Design the fixed base that joins a rotating outdoor turret to its floor frame, 300 a year, sealed to IP66. Measured from the centre of its underside, it stands on a flat sheet with four 9 mm holes on a 96 mm square, and at 55 mm height carries a hollow spindle whose 54 mm foot has a 24 mm pilot, six M5 threads on a 36 mm circle and, between two of them on that circle, a 4.1 mm hole for a 4 mm dowel that is pressed into the base; the turret's floor turns above it at 63 mm, with a 4 mm stop pin that hangs down to 57 mm on a 50.5 mm radius and needs a partner. The supply lead enters at one side by an M16 x 1.5 panel socket, and a push on the turret brings 80 N m of bending, 52 N m of twist or 1,030 N on the stop pin.

A hollow shape with a flange, a drum and a cable entry suits a sand casting at 300 a year, milled on foot and top and at the socket's port. The drum is 94 mm across with a 6 mm wall and 2 degrees of draft; its top is 8 mm thick under the spindle's screws, and the 118 mm square flange is 13 mm thick to carry the bending into four M8 bolts.

On the lead's side the drum grows into a flat boss, 72 mm wide and reaching 57 mm from the axis. Its thicker wall does two jobs: it leaves about 7 mm of thread for the socket behind a spot face, and it gives the stop pin metal at 50.5 mm radius, outside the round drum. The pin's hole is 10 mm deep, so a 16 mm pin stands 6 mm proud: it overlaps the turret's pin by 4 mm and clears the floor by 2 mm. O-ring grooves in foot and top seal both joints.

CAD program (FreeCAD, mm):

```python
"""Pedestal."""

import math
import FreeCAD as App
import Part
from FreeCAD import Vector

CLEAR = {3: 3.4, 4: 4.5, 5: 5.5, 8: 9}
SPINDLE_RING = (46, 1.5)
FOOT_RING = (98, 2)
RING_GROOVES = {1.5: (2.2, 1.15), 2: (2.8, 1.55)}  # width and depth, by the cord
PAN_PIN = (4, 16)
PIN_PRESS = 0.03
DOWEL = (4, 16)
FLANGE, FLANGE_T, FLANGE_R, BASE_BOLTS = 118, 13, 9, 96
DRUM_D, DRUM_H, DRUM_WALL, DRUM_TOP, DRUM_MOUTH, CAST_DRAFT = 94, 55, 6, 8, 80, 2
CABLE_BOSS_W, CABLE_BOSS_Y, BASE_GLAND_Z, GLAND_SPOT = 72, 57, 34, (24, 2.5)
PILOT_D = 24
SPINDLE_PCD = 36
PAN_STOP_R = 50.5
PAN_PIN_TOP = 61
LARGE_GLAND = (16, 1.5)


def grid(x, y):
    return [(i * x / 2, j * y / 2) for i in (-1, 1) for j in (-1, 1)]


def seat(d, low, high, edge=0.5):
    """A bore along z with a lead-in at its upper mouth, to be subtracted."""
    return [
        Part.makeCylinder(d / 2, high - low, Vector(0, 0, low)),
        Part.makeCone(d / 2, d / 2 + edge, edge, Vector(0, 0, high - edge)),
    ]


def bore(plane, points, d, depth):
    """Blind holes that go down from a plane, to be subtracted."""
    return [
        Part.makeCylinder(d / 2, depth + 0.5, Vector(x, y, -depth)).transformed(plane.toMatrix())
        for x, y in points
    ]


def ring_groove(plane, ring):
    """An O-ring's groove in a face, to be subtracted."""
    middle, (width, depth) = sum(ring), RING_GROOVES[ring[1]]
    outer = Part.makeCylinder((middle + width) / 2, depth + 0.5, Vector(0, 0, -depth))
    inner = Part.makeCylinder((middle - width) / 2, depth + 2, Vector(0, 0, -depth - 1))
    return outer.cut(inner).transformed(plane.toMatrix())


PEDESTAL_TOP = App.Placement(Vector(0, 0, DRUM_H), App.Rotation())
PEDESTAL_FOOT = App.Placement(Vector(0, 0, 0), App.Rotation(Vector(1, 0, 0), 180))
PEDESTAL_FACE = App.Placement(Vector(0, CABLE_BOSS_Y, BASE_GLAND_Z), App.Rotation(Vector(1, 0, 0), -90))
SPINDLE_SCREWS = [
    (SPINDLE_PCD / 2 * math.cos(k * math.pi / 3), SPINDLE_PCD / 2 * math.sin(k * math.pi / 3)) for k in range(6)
]
SPINDLE_DOWEL = (0, SPINDLE_PCD / 2)  # between two screws; it sets the spindle's angle to the stop pin


def drum(inset, low, high, edge):
    """The pedestal's drum with its cable boss, drafted from the flange up."""
    def plan(z):
        less = inset + (z - FLANGE_T) * math.tan(math.radians(CAST_DRAFT))
        r, x, y = DRUM_D / 2 - less, CABLE_BOSS_W / 2 - less, CABLE_BOSS_Y - less - inset / 2
        meet, corner = math.sqrt(r * r - x * x), max(9 - less, 3)
        mid = corner * (1 - math.sqrt(0.5))
        right, right_end = Vector(x, meet, z), Vector(x, y - corner, z)
        back_right, back_left = Vector(x - corner, y, z), Vector(corner - x, y, z)
        left_end, left = Vector(-x, y - corner, z), Vector(-x, meet, z)
        return Part.Wire([
            Part.LineSegment(right, right_end).toShape(),
            Part.Arc(right_end, Vector(x - mid, y - mid, z), back_right).toShape(),
            Part.LineSegment(back_right, back_left).toShape(),
            Part.Arc(back_left, Vector(mid - x, y - mid, z), left_end).toShape(),
            Part.LineSegment(left_end, left).toShape(),
            Part.Arc(left, Vector(0, -r, z), right).toShape(),
        ])

    solid = Part.makeLoft([plan(low), plan(high)], True, True)
    return solid.makeFillet(edge, [e for e in solid.Edges if e.CenterOfMass.z > high - 0.01])


def flange_plan(z):
    """The flange's outline, a drafted square with round corners."""
    less = z * math.tan(math.radians(CAST_DRAFT))
    half, r = FLANGE / 2 - less, FLANGE_R - less
    flat = half - r
    mid = flat + r * math.sqrt(0.5)
    edges = []
    for k in range(4):
        turn = App.Rotation(Vector(0, 0, 1), 90 * k)
        a, b, c, d = [
            turn.multVec(Vector(x, y, z)) for x, y in ((half, flat), (mid, mid), (flat, half), (-flat, half))
        ]
        edges += [Part.Arc(a, b, c).toShape(), Part.LineSegment(c, d).toShape()]
    return Part.Wire(edges)


def pedestal_outside():
    flange = Part.makeLoft([flange_plan(0), flange_plan(FLANGE_T)], True, True)
    outside = flange.fuse(drum(0, FLANGE_T - 1, DRUM_H, 3)).removeSplitter()
    top = [
        f for f in outside.Faces
        if abs(f.BoundBox.ZMin - FLANGE_T) < 0.01 and abs(f.BoundBox.ZMax - FLANGE_T) < 0.01
    ][0]
    foot_of_drum = [w for w in top.Wires if not w.isSame(top.OuterWire)][0]
    return outside.makeFillet(1.4, foot_of_drum.Edges)


def pedestal_room(low=-1):  # it opens in a round mouth, inside the foot's O-ring
    hollow = drum(DRUM_WALL, DRUM_WALL, DRUM_H - DRUM_TOP, 2.5)
    mouth = Part.makeCylinder(DRUM_MOUTH / 2, DRUM_WALL + 1 - low, Vector(0, 0, low))
    return hollow.fuse(mouth).removeSplitter()


pedestal = pedestal_outside().cut(pedestal_room())

flange_top = App.Placement(Vector(0, 0, FLANGE_T), App.Rotation())
cuts = bore(flange_top, grid(BASE_BOLTS, BASE_BOLTS), CLEAR[8], FLANGE_T)
cuts += seat(PILOT_D, DRUM_H - DRUM_TOP - 1, DRUM_H)
cuts += bore(PEDESTAL_TOP, SPINDLE_SCREWS, CLEAR[5], DRUM_TOP + 1)
cuts += bore(PEDESTAL_TOP, [(0, PAN_STOP_R)], PAN_PIN[0] - PIN_PRESS, DRUM_H - PAN_PIN_TOP + PAN_PIN[1])
cuts += bore(PEDESTAL_TOP, [SPINDLE_DOWEL], DOWEL[0] - PIN_PRESS, DRUM_TOP + 1)
cuts += bore(PEDESTAL_FACE, [(0, 0)], LARGE_GLAND[0], 2 * DRUM_WALL)  # M16 x 1.5 for the socket
cuts += bore(PEDESTAL_FACE, [(0, 0)], *GLAND_SPOT)  # spot face for its seal
cuts += [ring_groove(PEDESTAL_TOP, SPINDLE_RING), ring_groove(PEDESTAL_FOOT, FOOT_RING)]
for tool in cuts:
    pedestal = pedestal.cut(tool)

result = pedestal
Part.show(result)
```
